Five status lamps sit on a circuit board inside a laptop, and the user must see them at the front edge of the case. Design what brings their light there.

Measure back from the case's front face and down from the underside of its deck. The lamps stand in a row parallel to the front face, 14 mm apart and 26.5 mm back, and shine upward. The board's upper face is 7.5 mm down; keep the first 1 mm above it free for the lamps. In line with each lamp the front wall has an opening 3.2 mm wide, from the deck's underside to 1.2 mm down.

Screw posts 5.5 mm across stand 8 mm outside the first lamp's line and 5 mm outside the last one's. The part hangs from the deck, carries no load and sees indoor temperatures. We need 200,000 a year.

Light has to rise about 6 mm, turn a right angle and run forward to the wall. Clear polycarbonate does this without a mirror: its critical angle is about 39 degrees, so a 45 degree face reflects the light that rises straight up.

Each lamp gets a leg of 1.2 x 3 mm that ends 1.2 mm above the board. Over the leg stands the 45 degree face, and from there a bar 3 mm wide and 1.1 mm thick runs to 0.1 mm behind the front face. In its opening the bar has 0.1 mm of play on each side.

A cross rail 3 mm wide joins the five bars, so one moulding is handled instead of five, and the lamps' spacing is built in. Rail and bars end 1.5 mm outside the outer lamps' lines and so miss the screw posts. All upper faces are level and lie flat against the deck. Glue on top of the rail, only between the bars, holds the part there; on a bar it would let light out. The legs taper downward by 0.6 degrees to leave the mould.

The model, in CadQuery:

```python
"""Light guide. Over each lamp stands a leg, and a 45 degree face turns its light toward the front edge.
x runs forward, with the case's front face at 268.5; z runs up, with the deck's underside at 21.7"""

import cadquery as cq

FRONT = 268.5
DECK = 23.5
WALL = 1.8
LAMPS, LAMP_X, GUIDE_T = [121 + 14 * i for i in range(5)], 242, 1.1
BOARD_Z, BOARD_T = 13.2, 1
BOARD_TOP = BOARD_Z + BOARD_T

top, low, rear = DECK - WALL, DECK - WALL - GUIDE_T, LAMP_X - 0.6

arm = (
    cq.Workplane("XZ")
    .polyline([(rear, low), (FRONT - 0.1, low), (FRONT - 0.1, top), (rear + GUIDE_T, top)])
    .close()
    .extrude(1.5, both=True)
)
leg = (
    cq.Workplane("XY", origin=(LAMP_X, 0, low))
    .rect(1.2, 3)
    .extrude(BOARD_TOP + 1.2 - low, taper=0.6)
)
guide = cq.Workplane("XY", origin=(LAMP_X + 3, LAMPS[0] - 1.5, low)).box(
    3, LAMPS[-1] - LAMPS[0] + 3, GUIDE_T, centered=False
)
for y in LAMPS:
    guide = guide.union(arm.translate((0, y, 0))).union(leg.translate((0, y, 0)))

result = guide
```
